This is the right half of the soft cover that takes the knocks on a prosthetic knee and shin; 1,000 are needed a year, and the finished cover must open at the back by hand. With the knee axis as zero, the metal frame beneath is about 33 mm to the side at the top and 24 mm at −240; a bearing boss 21 mm across stands out to 35 mm at the axis, and its cap, 20 mm across, to 36 mm. The knee's head, 45 mm wide, swings in the cover's open top, with a nose 20 mm wide that reaches 40 mm forward. A round charging pad of 44 mm sits on the centre line at the back, at −181, tilted 15°. Two clasps, 30 × 12 mm with 4 mm pegs 19 mm apart, bridge the rear seam at −137.5 and −238.5, and the damper's back must stay open above −111. It sees mud, water and falls.

A whole wrap would lock onto its core, so I mould halves that each draw sideways, and weld them up the front. TPU is tough enough for falls and soft enough to spread at the back and wrap round the leg.

The wall is 3.2 mm on the flank. The calf swells to 52 mm from the middle for a natural shape, some 17 mm clear of the frame. A soft wall would cave in there, so three ribs reach in and bear on the frame. They thin towards the seam, which lets them leave the mould.

The rear edge stays 0.6 mm off the centre line, so the closed seam has a 1.2 mm gap. Each clasp lies in a 2.2 mm deep pocket with a 4 mm hole for its peg. These holes run across the mould's draw, so they are punched afterwards. A 47 mm opening, shared with the other half, clears the charging pad, and a round hollow inside makes room for the bearing's boss and cap. The hollow is centred on the knee axis, which leaves 0.7 mm round the boss; only 0.8 mm further forward and 0.8 mm lower, its upper rear edge would overlap the boss by 0.4 mm. The hem leans 3°, where the mould's halves shut on each other.

CAD program (CadQuery, mm):

```python
"""Protector right. z = 0 lies 6 mm above the knee axis."""

import math
import cadquery as cq

AXIS_Z = -6  # the knee axis, under the protector
TOE_HALF = 10
TOE_END = 40
BOSS_R = 10.5
FRAME_ROWS = [(-246, 20.1, 20.1, 20.1, 19.9), (-232, 20.3, 20.6, 20.3, 19.9), (-215, 21.3, 24.7, 22, 19.8), (-200, 23.8, 28.7, 25.5, 19), (-185, 26.6, 32.7, 30, 17.5), (-170, 28, 36.7, 34.3, 15.5),
              (-155, 28.2, 40.5, 36.5, 14.3), (-125, 28.5, 44, 39.5, 14), (-90, 28.85, 45, 43, 14), (-55, 29.2, 45.5, 46.5, 14), (-25, 29.5, 46, 49, 14), (12, 29.87, 46.5, 49.6, 14)]
FRAME_WALL = 3.5
PROTECTOR_ROWS = [(-270, 23.2, 21.2, -22, 24.5, 2.2), (-250, 27.5, 24, -26, 28.3, 2.2), (-235, 31.3, 26.5, -27, 30.5, 2.2), (-216, 36, 29, -28, 34, 2.2), (-197, 41, 32, -30.5, 39, 2.2),
                  (-179, 45.5, 34.5, -33.5, 44, 2.3), (-160, 49, 36, -36, 48, 2.4), (-141, 51.3, 36.5, -38, 50.5, 2.4), (-122, 52, 37, -37, 52.5, 2.5), (-104, 51, 38, -31, 54, 2.6), (-85, 48, 38.5, -22, 55.5, 2.9),
                  (-66, 43, 38.2, -13, 57, 3.5), (-54, 39.8, 38, -8, 57.5, 4.1), (-30, 38.9, 37.7, -10, 58, 4.5), (-8, 38.6, 37.4, -14, 57.5, 4.5), (6, 38.2, 37, -11.5, 54, 4.3), (18, 37.4, 36.2, -6, 49, 4)]
PANEL_ROWS = [(-272, -33, 2.6, 3.4), (-257, -39.5, 2.6, 4.6), (-235, -41.5, 2.6, 4.6), (-226, -38, 2.3, 3.4), (-216, -38.5, 2.3, 3.4), (-157, -55.5, 2.3, 4.6), (-131, -56, 2.3, 4.6),
              (-120, -50.5, 2.3, 3.4), (-98, -38.5, 1.5, 3.6), (-64, -17.5, 0.7, 3.6), (-50, -11.5, 0.5, 3.3), (-3, -19.5, 0.5, 3.3), (20, -9, 0.5, 3.3)]
PROTECTOR_WALL, PROTECTOR_TOP, PROTECTOR_LOW, SEAM = 3.2, 14.6, -268.3, 1.2
RIM_LEAN, CHEEK_TOP = 3, 15.2  # hem and cheeks' tops lean so much, since the mould's halves shut on each other there; the height of the latter at the seam
OPENING = [(24.5, 25), (24.5, -42, 60), (28.5, -74, 60), (28.5, -100, 25), (19, -116, 14), (-2, -117.5)]
CHEEK_PLATE = [(-30, 25), (-2, 25), (29.5, -23, 30), (34, -56, 6), (-2, -56, 4), (-8, -47), (-30, -47)]
FACETS = [[(-46, 24, 28, 0.1), (-56, 25.5, 31.5, 1.6), (-74, 28, 34.5, 1.8), (-97, 28, 35, 1.8), (-110, 23.5, 34, 1.8), (-119, 16, 30, 1.3), (-130, 19, 25, 0.1)],
          [(-157.2, 1, 7, 0.1), (-159.5, 10, 17, 0.6), (-164, 20, 26, 0.8), (-172, 24, 29, 0.6), (-184, 25, 29, 0.1)],  # it arches over the charging pad
          [(-217, 21, 23, 0.1), (-225, 19, 22, 0.9), (-234, 15.5, 18, 0.1)], [(-258, 16, 17.5, 0.1), (-269, 17.5, 21, 1.2)]]
RIBS = (-84, -138, -218)
CLASP_L, CLASP_W, CLASP_T, CLASP_PEGS, CLASP_Z = 30, 12, 2.2, 19, (-143.5, -244.5)
PEG_D = 4
COIL_AT = (0, -36, -186.7)
COIL_TILT = 15
COIL_HOLE = 47


def outline(points, plane="XY", offset=0):
    """A closed wire through the corners (u, v); a third number rounds that corner."""
    at, corners = [cq.Vector(*p[:2]) for p in points], []
    for k, p in enumerate(points):
        if len(p) < 3 or not p[2]:
            corners.append([at[k]])
            continue
        a, b = (at[k - 1] - at[k]).normalized(), (at[(k + 1) % len(at)] - at[k]).normalized()
        half = math.acos(a.dot(b)) / 2
        leg = p[2] / math.tan(half)
        corners.append([at[k] + a * leg, at[k] + (a + b).normalized() * (p[2] / math.sin(half) - p[2]), at[k] + b * leg])
    wire = cq.Workplane(plane).workplane(offset=offset).moveTo(corners[0][0].x, corners[0][0].y)
    for this, following in zip(corners, corners[1:] + corners[:1]):
        if len(this) == 3:
            wire = wire.threePointArc(this[1], this[2])
        if (this[-1] - following[0]).Length > 1e-6:
            wire = wire.lineTo(following[0].x, following[0].y)
    return wire.close()


def mirrored(points):
    """The corners of a right half, followed by those of the left."""
    return [*points, *[(-p[0], *p[1:]) for p in reversed(points) if p[0]]]


def prism(points, plane, start, end):
    """The outline drawn out along the plane's normal."""
    return outline(points, plane, start).extrude(end - start)


def eased(rows, count):
    """Rows at even steps, on curves that pass through the given ones and never overshoot them."""
    steps = [math.hypot(b[0] - a[0], 0.5 * max(abs(v - u) for u, v in zip(a[1:], b[1:]))) for a, b in zip(rows, rows[1:])]
    rates = [[(v - u) / h for u, v in zip(a, b)] for a, b, h in zip(rows, rows[1:], steps)]
    slopes = [rates[0], *([2 * p * q / (p + q) if p * q > 0 else 0 for p, q in zip(a, b)] for a, b in zip(rates, rates[1:])), rates[-1]]
    out = []
    for i in range(count):
        s, k = i * sum(steps) / (count - 1), 0
        while k < len(steps) - 1 and s > steps[k]:
            s, k = s - steps[k], k + 1
        t, h = s / steps[k], steps[k]
        out.append([(1 + 2 * t) * (1 - t) ** 2 * a + t * (1 - t) ** 2 * h * p + t * t * (3 - 2 * t) * b + t * t * (t - 1) * h * q for a, b, p, q in zip(rows[k], rows[k + 1], slopes[k], slopes[k + 1])])
    return out


def shifted(rows, wall, signs):
    """The rows of a parallel surface: each size moves by its sign times the wall, and more where it slopes."""
    near = [(rows[max(k - 1, 0)], rows[min(k + 1, len(rows) - 1)]) for k in range(len(rows))]
    return [[r[0], *(r[i] + s * wall * math.hypot(1, (b[i] - a[i]) / (b[0] - a[0])) for i, s in enumerate(signs, 1))] for r, (a, b) in zip(rows, near)]


def between(rows, low, high):
    """The rows from one height to another."""
    def at(z):
        a, b = next(((a, b) for a, b in zip(rows, rows[1:]) if z <= b[0]), rows[-2:])
        return [u + (v - u) * (z - a[0]) / (b[0] - a[0]) for u, v in zip(a, b)]
    return [at(low), *(r for r in rows if low + 2 < r[0] < high - 2), at(high)]


def loft(rows, section, ruled=False):
    return cq.Workplane(obj=cq.Solid.makeLoft([section(*row).val() for row in rows], ruled))


def skin(rows, section, count):
    return loft(eased(rows, count), section)


def frame_section(z, half, rear, front, radius, draft=0.016):
    side = [(half - draft * rear, -rear, radius), (half, 0), (half - draft * front, front, radius)]
    return outline(mirrored(side), "XY", z)


def frame_outside():
    return skin(shifted(FRAME_ROWS, FRAME_WALL, (1, 1, 1, 0.8)), frame_section, 24)


COIL_PLANE = cq.Plane(origin=COIL_AT, xDir=(1, 0, 0), normal=(0, -math.cos(math.radians(COIL_TILT)), -math.sin(math.radians(COIL_TILT))))


def protector_section(z, half, crease_x, crease_y, front, full):
    """The right half: rear facet, flank and front facet."""
    mid = crease_y + 0.3 * (front - crease_y)
    rear = [(half - (half - crease_x) * t * t, mid + (crease_y - mid) * t) for t in (1, 0.66, 0.33, 0)]
    fore = [(half * u, mid + (front - 0.7 - mid) * (1 - u**full) ** (1 / full)) for u in (0.45, 0.6, 0.74)]
    side = [(half * (1 - v**full) ** (1 / full), mid + (front - 0.7 - mid) * v) for v in (0.2, 0.4, 0.58)]
    flank = [*rear, *side, *reversed(fore)]
    return (
        cq.Workplane("XY")
        .workplane(offset=z)
        .spline(flank, parameters=[0, 1, 2, 3, 4.2, 5.4, 6.6, 8, 8.8, 9.6])
        .lineTo(-1, front)
        .lineTo(-1, crease_y - 24)
        .lineTo(crease_x - 14.3, crease_y - 22)
        .close()
    )


def panel(inside):
    """All that lies in front of the crowned rear panel."""
    def section(z, y, crown, wall):
        y += wall * inside
        return (
            cq.Workplane("XY")
            .workplane(offset=z)
            .moveTo(-60, y + crown * 5.3)
            .threePointArc((0, y), (60, y + crown * 5.3))
            .lineTo(60, 80)
            .lineTo(-60, 80)
            .close()
        )
    return loft(PANEL_ROWS, section, ruled=True)


def facet(rows):
    """What is sunk into the rear panel, from the seam outward."""
    def section(z, start, end, depth):
        _, seam, crown, _ = between(PANEL_ROWS, z, z + 1)[0]
        y = lambda x: seam + crown * 5.3 * (x / 60) ** 2
        return outline([(-2, seam + depth), (start, y(start) + depth), (end + 1, y(end) - 0.3), (end + 1, seam - 6), (-2, seam - 6)], "XY", z)
    return loft(rows, section, ruled=True)


def clasp_plane(z):
    """On the floor of a clasp's pocket, facing out."""
    a, b = next((a, b) for a, b in zip(PANEL_ROWS, PANEL_ROWS[1:]) if z < b[0])
    slope = (b[1] - a[1]) / (b[0] - a[0])
    plane = cq.Plane(origin=(0, a[1] + slope * (z - a[0]), z), xDir=(1, 0, 0), normal=(0, -1, slope))
    return cq.Workplane(plane).workplane(offset=-CLASP_T)


def protector_bodies():
    """The right half as a solid, all that is hollowed out of it, and what is sunk into its rear panel: the facets and the pockets of the clasps."""
    body = skin(PROTECTOR_ROWS, protector_section, 25)
    plate = body.rotate((0, 0, 0), (0, 1, 0), -1.5).translate((1.3, 0.2, 0)).intersect(prism(CHEEK_PLATE, "YZ", 25, 50))  # raised plate on the cheek
    hem = prism([(0, PROTECTOR_LOW), (60, PROTECTOR_LOW + 60 * math.tan(math.radians(RIM_LEAN))), (60, PROTECTOR_TOP - 1.4), (0, PROTECTOR_TOP + 2)], "XZ", -80, 80)
    above_cheek = (
        prism([(-40, 20), (-40, CHEEK_TOP), (32, CHEEK_TOP), (37.3, 20)], "YZ", -5, 60)
        .rotate((0, 0, 0), (0, 1, 0), RIM_LEAN)
        .rotate((0, 0, 0), (0, 0, 1), RIM_LEAN / 2)
    )  # the knee cap stands above the cheeks
    solid = body.union(plate).intersect(panel(False)).intersect(hem).cut(above_cheek)

    rows = [[z, w, x, y + 1, f, n] for z, w, x, y, f, n in shifted(PROTECTOR_ROWS, PROTECTOR_WALL, (-1, -1, 0, -1, 0))]
    room = (
        skin(rows, protector_section, 25)
        .intersect(panel(True))
        .intersect(prism([(-0.5, -269.5), (60, -269.5), (60, BOSS_R), (-0.5, BOSS_R + 1.5)], "XZ", -80, 80))
    )
    frame = frame_outside()
    for z in RIBS:  # they bear on the frame
        rib = prism([(8, z - 0.8), (60, z - 1.5), (60, z + 1.5), (8, z + 0.8)], "XZ", -70, 15 if z > -120 else 70)
        room = room.cut(rib.cut(frame))
    room = room.union(cq.Solid.makeCone(BOSS_R + 1.5, BOSS_R + 0.5, 6.3, cq.Vector(30, 0, AXIS_Z), cq.Vector(1, 0, 0)))  # room for the bearing's boss and cap, centred on the knee axis
    room = room.union(prism([*OPENING, (-2, 25)], "XZ", -2, 70))
    room = room.union(prism([(-2, 0), (24.5, 0), (24.5, 26, 6), (TOE_HALF + 2.5, 30.5, 3), (TOE_HALF + 1.5, TOE_END + 1, 3), (-2, TOE_END + 1.5)], "XY", 5, 25))  # the head and its nose swing here
    room = room.union(cq.Workplane(COIL_PLANE).circle(COIL_HOLE / 2).extrude(25))
    room = room.union(prism([(-2, -70), (SEAM / 2, -70), (SEAM / 2, -10), (-2, -10)], "XY", -275, -110))

    pockets = facet(FACETS[0])
    for rows in FACETS[1:]:
        pockets = pockets.union(facet(rows))
    for z in CLASP_Z:
        pockets = pockets.union(clasp_plane(z).slot2D(CLASP_L + 1.4, CLASP_W + 1.4).extrude(4, taper=-8))
        pockets = pockets.union(clasp_plane(z).center(CLASP_PEGS / 2, 0).circle(PEG_D / 2).extrude(-4))
    return solid, room, pockets


def make_protector_right():
    solid, room, pockets = protector_bodies()
    return solid.cut(room).cut(pockets)


result = make_protector_right()
```
